- Holds a quadcopter's control antenna crosswise at the outer end of one arm, clear of metal.
- Datum: motor axis, x outward, y across.
- Two round standoffs, 6.3 mm across, stand at (7.5, ±10) between plates 12 mm apart. The part may use them, and goes on before the lower plate is fitted.
- Antenna: a T with a body 3.6 mm across and 19.5 mm long, lying along y. Thin ends bring it to 55 mm. Its lead, 1.1 mm thick, leaves the middle, towards the motor.
- The antenna's axis must lie at least 5 mm from the standoffs' surfaces. The antenna must be changeable without tools.
- It is the first thing to touch in many crashes, so it should give and spring back.
- 1,500 a year.

Springing back after a blow calls for a rubbery material, so this is moulded TPU. Two sleeves slip over the standoffs and a 4 mm high bar links them. They are 11.9 mm high in the 12 mm gap, so the plates keep them in place without screws.

Two ears reach outward at y = ±8 and hold the antenna's axis at x = 16.8, about 6 mm from the standoffs' surfaces. Their holes are 3.3 mm for a 3.6 mm body, and the squeeze grips it. The space between the ears stays open for the lead.

The antenna is changed by hand. With both ears closed, the 1.1 mm lead would have to squeeze through a hole that the body already fills. So the ear at y = +8 has a slit 1.2 mm high, from its hole to its outer end and through its whole thickness. The antenna slides in from that side with its lead in the slit, and is turned until the lead points to the motor. The slit ear grips more weakly, but the other one stays closed and keeps its full squeeze.

The ears are 3.5 mm thick, and their outer corners are cut off at a slope, with at least 2 mm left round the hole except at the slit. That gives grass less to catch.

The mould parts at mid height, and the outer walls draft away from there. Two slides form the ear holes, which lie across the opening direction, and one of them forms the slit too.

The part in CadQuery (millimetres):

```python
"""Antenna holder. Slips over the two standoffs; its ears hold the receiver's T antenna. z = 0 is midway between the plates."""

import cadquery as cq

CAGE_GAP = 12
STANDOFF_AT, STANDOFF_D = (7.5, 10), 6.3
RX_ANTENNA_AT = 16.8
RX_EAR_AT = 8
RX_EAR_T = 3.5
RX_BODY_D = 3.6
RX_SLEEVE_D = 8.5
SOFT_GRIP = 0.3  # squeeze of the soft ears on the antenna's body
RX_EAR_HOLE = RX_BODY_D - SOFT_GRIP
RX_SLIT_H = 1.2  # lets the antenna's 1.1 mm lead through one ear

x, y = STANDOFF_AT
half, ear = CAGE_GAP / 2 - 0.05, RX_ANTENNA_AT

holder = cq.Workplane("XY").center(x + 2.5, 0).rect(2, 2 * y).extrude(2, taper=1)
for side in (1, -1):
    sleeve = cq.Solid.makeCone(RX_SLEEVE_D / 2, RX_SLEEVE_D / 2 - 0.1, half, pnt=cq.Vector(x, side * y, 0))
    lug = (
        cq.Workplane("XY")
        .center((x + 2 + ear + 4) / 2, side * RX_EAR_AT)
        .rect(ear + 4 - (x + 2), RX_EAR_T)
        .extrude(half - 0.4, taper=1)
    )
    holder = holder.union(cq.Workplane(obj=sleeve)).union(lug)

corner = (
    cq.Workplane("XZ")
    .polyline([(ear + 4.5, 1), (ear + 4.5, half), (ear - 1, half)])
    .close()
    .extrude(2 * y, both=True)
)
holder = holder.cut(corner).mirror("XY", union=True)

standoffs = cq.Workplane("XY").pushPoints([(x, y), (x, -y)]).circle(STANDOFF_D / 2).extrude(CAGE_GAP, both=True)
antenna = cq.Workplane("XZ").center(ear, 0).circle(RX_EAR_HOLE / 2).extrude(2 * y, both=True)
# from the hole out through the ear's end
slit = cq.Workplane("XY", origin=(ear, RX_EAR_AT, 0)).box(5, RX_EAR_T + 1, RX_SLIT_H, centered=(False, True, True))

result = holder.cut(standoffs).cut(antenna).cut(slit)
```
